On a powered training glove, this piece covers the back of the thumb and carries two of its air blocks. 5,000 a year.

Origin: the thumb's base joint; x to the tip, z out of the thumb's back. The thumb is 22 mm wide as far as x = 46. Its back lies at z = 15 near x = 13, at 11 by x = 46 and at 8 by x = 63, and it rounds off to an end at x = 73.

The piece is sewn to the hand's cloth at x = -2. A palm-side pocket starts at x = 23 and meets it edge to edge at z = 1.3, round the tip. Behind the pocket the sides join nothing.

One block, 16 mm long, stands at x = 24. Another, 11 mm long, stands near x = 65 on a slope of 38°. Air drives them apart with up to 15 N. The thumb bends 70° at x = 42. It is worn on skin.

When the thumb bends 70°, the line over its back grows by about 15 mm, so the piece has to stretch and still hold two sewn blocks. Fabric-faced neoprene, 2 mm thick, does both and is soft on skin.

The thumb curves along and across, and closes to a round end. A flat blank would crease there. The cloth is therefore pressed hot over a last with the thumb's shape, cooled on it, then trimmed. Stretched cold, it would spring back flat.

The trimmed edge runs level at z = 1.3 up one side, round the tip and down the other, so a single zigzag seam joins the pocket. The rear edge is cut straight at x = -2.

Behind the pocket each side has a shallow scallop, from about x = 1 to 23 and nearly 4 mm high on the outside. Its edge is skived on the inside.

The part in FreeCAD (millimetres):

```python
"""Thumb back."""

import FreeCAD as App
import Part
from FreeCAD import Vector
from math import cos, hypot, radians, sin

CLOTH = 2
FULLNESS, SEAM_TURN = (3, 2.2), 15  # of a sleeve's section at its back and its pad (2 is an ellipse); degrees from its side toward its back at which its two curves meet
THUMB_SEAM = 1.3
THUMB_ROOT = -2
THUMB_SCALLOP = ((12, -14), 19)
THUMB_ROWS = [(-8, 13.2, 13, 11), (-2, 14.2, 13.2, 11), (5, 15, 13.4, 11), (13, 15.2, 13.6, 11), (22, 14.8, 13.4, 11), (30, 14, 12.5, 11), (38, 12.6, 11.9, 11),
              (46, 11.2, 11.4, 10.9), (53, 10.4, 10.7, 10.5), (59, 9.5, 9.5, 9.7), (63, 7.7, 8.4, 8.7), (66.5, 5.3, 7.2, 7.4), (69.5, 3, 5.8, 5.7),
              (71.4, 1.5, 4.6, 4), (72.6, 0.2, 3.4, 2.3), (73.1, -0.8, 2.4, 1)]


def span(size, *corner):
    """A box from one of its corners."""
    return Part.makeBox(*size, Vector(*corner))


def ring(back, pad, half, turn):
    """A point on a sleeve's section, this many degrees from its side toward its back."""
    c, s = cos(radians(turn)), sin(radians(turn))
    n = FULLNESS[s < 0]
    reach = 1 / (abs(c) ** n + abs(s) ** n) ** (1 / n)
    return (back + pad) * 0.5 + (Vector(0, half * c, 0) + (back - pad) * (s / 2)) * reach


def grown(rows, by):
    """The sections of a last, this much further out. Each is a point on its back, a point on its pad, and half its width."""
    out = []
    for before, (back, pad, half), after in zip([rows[0], *rows], rows, [*rows[1:], rows[-1]]):
        up, down = ((after[k] - before[k]).normalize().cross(Vector(0, way, 0)) for k, way in ((0, 1), (1, -1)))
        run = (after[0] + after[1] - before[0] - before[1]).Length / 2
        out.append((back + up * by, pad + down * by, half + by * run / hypot(run, after[2] - before[2])))
    return out


def last(rows, by=0):
    """The smooth body that a digit's cloth lies on, or with by = CLOTH its outside."""
    def half(row, start, end):
        first, final = (ring(*row, turn + 1) - ring(*row, turn - 1) for turn in (start, end))
        curve = Part.BSplineCurve()
        curve.interpolate(Points=[ring(*row, start + (end - start) * k / 10) for k in range(11)],
                          Parameters=[float(k) for k in range(11)], InitialTangent=first, FinalTangent=final)
        return curve.toShape()

    sections = [Part.Wire([half(row, SEAM_TURN, 180 - SEAM_TURN), half(row, 180 - SEAM_TURN, 360 + SEAM_TURN)]) for row in grown(rows, by)]
    return Part.makeLoft(sections, True, False, False, 8)


def stretched(outside, inside, trimmed):
    """The cloth between two bodies, as far as it lies in a box."""
    return outside.common(trimmed).cut(inside)


def thumb_rows():
    return [(Vector(x, 0, back), Vector(x, 0, -pad), half) for x, back, pad, half in THUMB_ROWS]


def thumb_scallop():
    """What is cut from both sides of the thumb's back, behind the pocket. The edge is skived on the inside."""
    ((x, z), r), side = THUMB_SCALLOP, THUMB_ROWS[0][3] + CLOTH
    half = [(r + 3, side - 3), (r - 6, side + 6), (0, side + 6)]
    scallop = turned([*((radius, -y) for radius, y in half[::-1]), *half])
    scallop.Placement = App.Placement(Vector(x, 0, z), App.Rotation(Vector(1, 0, 0), 90) * App.Rotation(Vector(0, 0, 1), -90))
    return scallop


def turned(outline):
    """A body of revolution about z."""
    profile = Part.makePolygon([Vector(x, 0, z) for x, z in [*outline, outline[0]]])
    return Part.Face(profile).revolve(Vector(0, 0, 0), Vector(0, 0, 1), 360)


part = stretched(last(thumb_rows(), CLOTH), last(thumb_rows()), span((100, 50, 30), THUMB_ROOT, -25, THUMB_SEAM))
result = part.cut(thumb_scallop())
Part.show(result)
```
